A loudspeaker hangs in the chest of a large outdoor animatronic animal and calls downward through slots in the belly; we need the piece that carries it, 12 a year. It spans two parallel 100 mm square steel tubes of the galvanised body frame, whose facing sides are 400 mm apart and whose undersides are level. The speaker weighs 2.2 kg and is offered up from below, midway between the tubes. Its rim is 200 mm across and 5 mm thick, with four 5.5 mm holes on a 128 mm square for M5 x 10 screws, and its 164 mm body passes upward through the piece. Damp air reaches it all year.

The load is only 22 N, so the screw threads and the span set the shape. I laser cut one flat plate of S235, 432 x 230 x 6.35 mm, and weld it under the tubes, where it laps each by 16 mm. It is galvanised with the frame, its threads plugged.

A 166 mm hole gives the speaker's body 1 mm all round. The four M5 holes are tapped in the plate, so nobody has to hold nuts above it. A 10 mm screw passes the 5 mm rim and has 5 mm left, one diameter of thread, which 6.35 mm of plate holds. Between each thread and the large hole 5 mm of metal remains. The plate's 230 mm width leaves 15 mm beyond the rim at front and rear, and its corners are rounded to 10 mm.

CAD program (CadQuery, mm):

```python
"""Speaker tray."""

import cadquery as cq

T6 = 6.35

SILL = (100, 100, 4)
FRAME_X = 250
SPEAKER = dict(rim=200, cone=164, depth=85, screws=64)

reach = FRAME_X - SILL[0] / 2 + 16

result = (
    cq.Workplane("XY")
    .rect(2 * reach, 230)
    .extrude(T6)
    .edges("|Z")
    .fillet(10)
    .faces(">Z")
    .workplane(origin=(0, 0, 0))
    .hole(SPEAKER["cone"] + 2)
    .faces(">Z")
    .workplane(origin=(0, 0, 0))
    .rarray(2 * SPEAKER["screws"], 2 * SPEAKER["screws"], 2, 2)
    .hole(5)
)
```
